Above the top tray of our delivery robot a white hood leans back over the food, open underneath. We need the black panel that closes it.

Datum: the seam with the black panel below, at that panel's face; y runs rearward over the tray.
- The hood is 251 wide outside at the seam and about 247 at its top. Its lower edges run, in (y, up), from (-17, 0) by (-16, 31) and (73, 167) to a rear lip at (122, 171), with rounded corners.
- The frame's face is at y = -7, with M3 threads 110 to each side, 15 up.
- A stop button's body hangs inside the hood down to 174 up, at y = 95; leave room for its wires.
- The tray's rim is 69 below the seam, and dishes stand on it, so keep the space under the hood as high as you can.

It is wiped often and carries no load. We build 1,500 robots a year.

The panel should hide the hood's inside and take little height from the dishes. I let it stand 18 mm proud of the hood's edges: upright at the seam, then curving back to 33 degrees from the vertical, then flatter, rising toward the rear lip. Under the stop button it lies about 154 mm up, which leaves some 16 mm over its 3 mm wall for the wires.

Side walls reach out to the hood's edges and end 0.3 mm short of them, so the seam looks even and neither part forces the other. Along the rear edge a rim 3 mm thick does the same: it runs round both corners from side wall to side wall, and ends 0.3 mm under the hood's lip. Without it the panel would stay about 2.5 mm under the lip, and about 4 mm at the rounded corners, so the hood's inside would show there and water from wiping could get in. The edges toward the tray are rounded at 8 mm for wiping.

It is moulded in ABS and drawn rearward. All its main faces slope that way, and the rim's faces look forward and rearward, so no slide is needed. The gate is on the lower edge, at the seam.

Two M3 screws at the frame hold it. Their heads sit in 9 mm wells, and a driver reaches them from over the tray.

CAD program (FreeCAD, mm):

```python
"""Hood liner, drawn where it stands in the robot: the brief's datum is at y = -207, z = 1036."""

import FreeCAD as App
import Part
from FreeCAD import Vector
from math import radians, sin, tan

WALL = 3
SEAM = 0.3
FAR = 700
BASE = (239, 260, 90, 1400, 1200)
LINER = (225, 225, 80, 1400, 0)
WAIST_STEP = 5
CROWN = BASE[1] - WAIST_STEP
FRONT_FLARE = (132, 0.6, 110, 298)
HOOD_LOW = 1000  # the hood's lower end, 36 under the brief's seam
HOOD_LEAN, HOOD_KNEE, HOOD_TILT, HOOD_BROW, HOOD_RISE, HOOD_END = 2, 1076, 33, 1232, 4, -84
KNEE_R, BROW_R, HOOD_CORNER = 125, 60, 28
LINER_Y = 207
LINER_SEAM = 1036
LINER_ROUND = 8
LINER_SCREW_X, LINER_SCREW_ZS = 110, (1019, 1051)
PAD = 4
FRAME_Y = LINER_Y + WALL + PAD


def moved_in(points, by):
    """An open line of 2D points, moved to its left."""
    normals = [Vector(a[1] - b[1], b[0] - a[0], 0).normalize() for a, b in zip(points, points[1:])]
    moved = []
    for p, m, n in zip(points, normals[:1] + normals, normals + normals[-1:]):
        v = (m + n) * (by / (1 + m.dot(n)))
        moved.append((p[0] + v.x, p[1] + v.y))
    return moved


def block(x=(-FAR, FAR), y=(-FAR, FAR), z=(-FAR, 2 * FAR)):
    """A box between limits."""
    return Part.makeBox(x[1] - x[0], y[1] - y[0], z[1] - z[0], Vector(x[0], y[0], z[0]))


def figure(points):
    """A face in XY through corners (x, y) or (x, y, radius)."""
    corners = [Vector(p[0], p[1], 0) for p in points]
    bends = []
    for i, p in enumerate(points):
        corner = corners[i]
        if len(p) > 2 and p[2] > 0:
            back = (corners[i - 1] - corner).normalize()
            ahead = (corners[(i + 1) % len(corners)] - corner).normalize()
            half = back.getAngle(ahead) / 2
            reach = p[2] / tan(half)
            middle = corner + (back + ahead).normalize() * (p[2] / sin(half) - p[2])
            bends.append((corner + back * reach, middle, corner + ahead * reach))
        else:
            bends.append((corner,))
    edges = []
    for bend, following in zip(bends, bends[1:] + bends[:1]):
        if len(bend) == 3:
            edges.append(Part.Arc(*bend).toShape())
        edges.append(Part.LineSegment(bend[-1], following[0]).toShape())
    return Part.Face(Part.Wire(edges))


def along_x(face, x0, x1):
    """A figure in (y, z), drawn from x0 to x1."""
    face.Placement = App.Placement(Vector(x0, 0, 0), App.Rotation(Vector(1, 1, 1), 120))
    return face.extrude(Vector(x1 - x0, 0, 0))


def column_half(z, flare=FRONT_FLARE):
    return flare[0] - (z - flare[3] - flare[2]) * tan(radians(flare[1]))


def hood_line(depth=0):
    """Corners of the hood's side view in (y, z), at a depth under its crown."""
    knee = (-CROWN + (HOOD_KNEE - HOOD_LOW) * tan(radians(HOOD_LEAN)), HOOD_KNEE)
    brow = (knee[0] + (HOOD_BROW - HOOD_KNEE) * tan(radians(HOOD_TILT)), HOOD_BROW)
    return moved_in([(-CROWN - 20 * tan(radians(HOOD_LEAN)), HOOD_LOW - 20), knee, brow, (brow[0] + 110, HOOD_BROW + 110 * tan(radians(HOOD_RISE)))], -depth)


def under_hood(depth):
    """All that lies deeper than this under the hood's crown."""
    a, knee, brow, end = hood_line(depth)
    return along_x(figure([(a[0] - 40 * tan(radians(HOOD_LEAN)), a[1] - 40), (*knee, KNEE_R - depth), (*brow, BROW_R - depth), end, (end[0], a[1] - 40)]), -200, 200)


def hood_sides(inset):
    """The hood's side walls and rear lip, drafted upward."""
    plans = []
    for z in (HOOD_LOW - 10, 1300):
        x, y, r = column_half(z) - inset, HOOD_END - inset + (HOOD_BROW - z) * tan(radians(FRONT_FLARE[1])), HOOD_CORNER - inset
        plan = figure([(-x, -300), (x, -300), (x, y, r), (-x, y, r)]).OuterWire
        plans.append(plan.translated(Vector(0, 0, z)))
    return Part.makeLoft(plans, True, True)


def hood_liner_body(inset=0):
    """The black underside of the hood; it rises toward the rear lip."""
    deep = CROWN - LINER_Y
    _, knee, brow, _ = hood_line(deep)
    lip = hood_line(CROWN - LINER[1] + WALL + 1)
    end = (HOOD_END + 10, lip[2][1] + (HOOD_END + 10 - lip[2][0]) * tan(radians(HOOD_RISE)) + 2)
    knee = (-LINER_Y, knee[1] - (knee[0] + LINER_Y) / tan(radians(HOOD_TILT)))
    line = moved_in([(-LINER_Y, HOOD_LOW), knee, brow, end], inset)
    side = figure([line[0], (*line[1], KNEE_R - deep + inset), (*line[2], 15 + inset), line[3], (line[3][0], 1300), (-300, 1300), (-300, HOOD_LOW)])

    def half(y):
        return column_half(LINER_SEAM) - inset - (y + LINER[1]) * tan(radians(1.2))

    plan = figure([(-half(-310), -310), (half(-310), -310), (half(0), 0), (-half(0), 0)])
    solid = along_x(side, -200, 200).common(plan.extrude(Vector(0, 0, 2 * FAR))).Solids[0]
    # the long edges between the underside and the two sides
    edges = []
    for e in solid.Edges:
        p = e.CenterOfMass
        if abs(p.x) > 100 and HOOD_LOW + 1 < p.z < 1290 and -290 < p.y < line[3][0] - 1:
            edges.append(e)
    return solid.makeFillet(LINER_ROUND - inset, edges)


def liner_wells(z, deep, d=9, hole=3.4):
    """Cups for sunk screws, whose floors lie on the frame: their outsides, and their hollows with the screw holes."""
    way = Vector(0, 1, 0)
    draft = tan(radians(1))
    cups, hollows = [], []
    for x in (-LINER_SCREW_X, LINER_SCREW_X):
        at = Vector(x, -FRAME_Y, z)
        r = (d + 2 * WALL - 1) / 2
        cups.append(Part.makeCone(r, r + (deep - 1) * draft, deep - 1, at, way))
        hollows.append(Part.makeCone(d / 2, d / 2 + deep * draft, deep, at + way * WALL, way))
        hollows.append(Part.makeCylinder(hole / 2, WALL + 2, at - way, way))
    return cups, hollows


cups, hollows = liner_wells(LINER_SCREW_ZS[1], 15)
room = hood_sides(WALL - 1).common(block(y=(-FAR, HOOD_END - 1 - WALL)))  # it ends a wall inside the rear edge, which leaves the rim under the hood's lip

panel = hood_liner_body().cut(hood_liner_body(WALL).common(room))
panel = panel.common(under_hood(CROWN - LINER[1] + SEAM / 2))
panel = panel.common(block(y=(-FAR, HOOD_END - 1), z=(LINER_SEAM, 2 * FAR)))
panel = panel.common(hood_sides(-1))

cup_limit = hood_liner_body(1)
panel = panel.multiFuse([cup.common(cup_limit) for cup in cups]).removeSplitter()
for hollow in hollows:
    panel = panel.cut(hollow)

result = panel
Part.show(result)
```
